Between a robot's elbow motor and the arm frame sits an adapter that centres the motor on the reducer and keeps the reducer's grease in. Measured from the frame's seat, a 43 mm H7 bore goes 7.5 mm down, with four M4 threads round it on a 54 mm circle; the motor's face must stand 9.5 mm up, with its 30 mm pilot, 2.5 mm high, two M4 screws on a 46 mm circle at 45° to the frame's, a 5 mm thick flange, a body 40 mm square and its own shaft seal. A 20 mm hub turns at up to 6,000 rpm in the middle, the motor's peak torque is 0.96 N m, and 4,000 adapters are needed a year.

Concentricity decides this one: the frame spigot and the motor pilot must share an axis. I turn the part from C45, with spigot, seal groove and pilot bore cut in one chucking, then drill it on the mill and plate it with nickel.

The body is 66 mm across and 9.5 mm thick, which sets the motor's height directly. Its spigot goes 6 mm into the 7.5 mm deep bore, so it can't bottom before the rim seats. The 30 mm bore runs right through and clears the 20 mm hub by 5 mm all round.

Grease has three ways out. The motor's own seal shuts the one along its shaft, and each of the other two gets an O-ring. One, 40 x 1.5 mm, lies in a groove on the spigot, 2 mm wide and 40.7 mm at its floor, where the bore squeezes its cord to 1.15 mm. The other, 30 x 1 mm, lies in a 1.4 mm chamfer round the motor's pilot.

The frame screws pass beside the motor's body, so the flange can be bolted down with the motor on it. The motor's threads are blind, 6.1 mm deep, and an M4x10 through the motor's flange uses 5 mm of that.

CAD program (OpenSCAD, mm):

```openscad
// J2 flange.

$fn = 180;
eps = 0.01;

PITCH = 0.7;  // ISO coarse thread, M4
FIT = 0.02;  // a pilot's clearance in its H7 bore
LEAD_IN = 0.5;

MOTOR_PILOT = 30;
MOTOR_PCD = 46;
MOTOR_SCREWS = 2;
SPLINE_PCD = 54;
MOTOR_GAP = 17;  // from the motor's face to the circular spline's
SEAL_CHAMFER = 1.4;

J2_SPLINE_Z = -2;  // the reducer's face, from the frame's underside, as is J2_SEAT_Z; the part's own z = 0 is the frame's seat
FRAME_BORE = 43;
J2_SEAT_Z = 5.5;
J2_FLANGE_D = 66;
J2_SPIGOT_H = 6;
J2_FLANGE_T = MOTOR_GAP + J2_SPLINE_Z - J2_SEAT_Z;
J2_GROOVE_D = 40.7;
J2_GROOVE_W = 2;
J2_GROOVE_Z = -3.5;
FRAME_SCREW_D = 4.5;
FRAME_SCREWS = 4;
MOTOR_TAP_D = 4;
MOTOR_TAP_DEPTH = 6.1;  // the thread's

spigot = (FRAME_BORE - FIT) / 2;
rim = J2_FLANGE_D / 2;
c = LEAD_IN;
low = J2_GROOVE_Z - J2_GROOVE_W / 2;
high = J2_GROOVE_Z + J2_GROOVE_W / 2;

module bolt_circle(pcd, count, start = 0) {
    for (k = [0 : count - 1])
        rotate([0, 0, start + 360 * k / count])
            translate([pcd / 2, 0, 0])
                children();
}

// A hole down from the flange's top face.
module drill(d, depth) {
    translate([0, 0, J2_FLANGE_T - depth])
        cylinder(d = d, h = depth + eps);
}

// A machined bore with a lead-in at its mouth.
module seat(d, mouth, floor, lead_in = LEAD_IN) {
    r = d / 2;
    rotate_extrude()
        polygon([
            [0, floor - eps],
            [r, floor - eps],
            [r, mouth - lead_in],
            [r + lead_in, mouth],
            [r + lead_in, mouth + eps],
            [0, mouth + eps]
        ]);
}

module body() {
    rotate_extrude()
        polygon([
            [0, -J2_SPIGOT_H],
            [spigot - c, -J2_SPIGOT_H],
            [spigot, c - J2_SPIGOT_H],
            [spigot, low],
            [J2_GROOVE_D / 2, low],
            [J2_GROOVE_D / 2, high],
            [spigot, high],
            [spigot, 0],
            [rim - c, 0],
            [rim, c],
            [rim, J2_FLANGE_T],
            [0, J2_FLANGE_T]
        ]);
}

difference() {
    body();
    seat(MOTOR_PILOT, J2_FLANGE_T, -J2_SPIGOT_H, SEAL_CHAMFER);

    // FRAME SCREWS
    bolt_circle(SPLINE_PCD, FRAME_SCREWS)
        drill(FRAME_SCREW_D, J2_FLANGE_T + eps);

    // MOTOR SCREWS
    bolt_circle(MOTOR_PCD, MOTOR_SCREWS, 45) {
        drill(MOTOR_TAP_D, MOTOR_TAP_DEPTH);
        // the hole under the blind thread
        drill(MOTOR_TAP_D - PITCH, MOTOR_TAP_DEPTH + 3 * PITCH);
    }
}
```
